A payload rack hangs between the legs of an aircraft. We need its two side members, 120 a year.

Measure along the member from its middle.
- At each end a cast corner with a 38.4 mm bore takes it, from 313 to 389 mm. The corner is bonded, with one 4.8 mm blind rivet from below at 327 mm. Its outer end is open, so the member's end can be touched.
- Leg clamps, made for tube of 38.1 mm, hold it at 214 and 272 mm on both sides. Their 3 mm pins enter from the leg's side, 6.5° above level.
- Deck clamps sit at 80 and 185 mm, with 3 mm pins from above.

In flight each corner pulls down with 368 N at 365 mm, and twists the member with up to 64 N m. It gets wet, and it should be light.

Clamps and corners both want a round 38.1 mm, so the part is a length of standard 6061-T6 tube, sawn to 778 mm. That brings its ends flush with the outer faces of the corners.

A wall of 1.2 mm is enough. The corner's load acts 93 mm beyond the last leg clamp: 34 N m over 1,244 mm³ is 28 MPa. The twist of 64 N m adds about 26 MPa of shear. Both are small beside a yield of some 275 MPa.

All holes go through one wall only. The rivet holes, 4.9 mm, lie underneath at 327 mm. The pin holes are 3 mm: four on top for the deck clamps, and four on the leg's side, drilled 6.5° above level to meet the leaning clamps. They set each clamp's place, so the rack needs no measuring when it is built.

The bore's edges at the open ends are broken by 0.3 mm, since hands reach them.

The model, in build123d:

```python
"""Rail."""

from build123d import *

EDGE_BREAK = 0.3  # on the bore's edge at each end
TRACK, SKID_Z, SPLAY, LEG_Y = 880, 32, 6.5, 243
GEAR_WALL = 1.2
RIVET_HOLE = 4.9
LEG_SPAN = 29
DOWEL_D = 3
RAIL_D = 38.1
CROSS_Y = 365
CORNER_RUN = (-24, 52)
RAIL_L = 2 * (CROSS_Y - CORNER_RUN[0])
RAIL_RIVET = 38
SIDE_DECK_CLAMPS = (80, 185)
UP, DOWN = (0, 0, 1), (0, 0, -1)


def hole(at, way, d, depth):
    """A round cutter that enters at a point and goes the given way."""
    return Solid.make_cylinder(d / 2, depth, Plane(at, z_dir=way))


SIDES = [Rot(0, 0, turn) * Pos(TRACK / 2, 0, SKID_Z) * Rot(0, -SPLAY, 0) for turn in (0, 180)]
INWARD = [(side * Pos(-1, 0, 0)).position - side.position for side in SIDES]


def riveted_tube(d, wall, length, rivets, side, dowels=()):
    """A tube along y, with rivet holes in the wall that faces `side`, and holes (y, side) for the saddles' pins."""
    with BuildPart() as tube:
        with BuildSketch(Plane.XZ):
            Circle(d / 2)
            Circle(d / 2 - wall, mode=Mode.SUBTRACT)
        extrude(amount=length / 2, both=True)
        add([hole((0, s * y, 0), side, RIVET_HOLE, d) for y in rivets for s in (-1, 1)] + [hole((0, s * y, 0), out, DOWEL_D, d) for y, out in dowels for s in (-1, 1)], mode=Mode.SUBTRACT)
    return tube.part


RAIL_DOWELS = [(y, UP) for y in SIDE_DECK_CLAMPS] + [(LEG_Y + s * LEG_SPAN, -INWARD[0]) for s in (-1, 1)]

with BuildPart() as rail:
    add(riveted_tube(RAIL_D, GEAR_WALL, RAIL_L, [CROSS_Y - RAIL_RIVET], DOWN, RAIL_DOWELS))
    chamfer(rail.faces().filter_by(Plane.XZ).edges().group_by(SortBy.RADIUS)[0], EDGE_BREAK)

result = rail.part
```
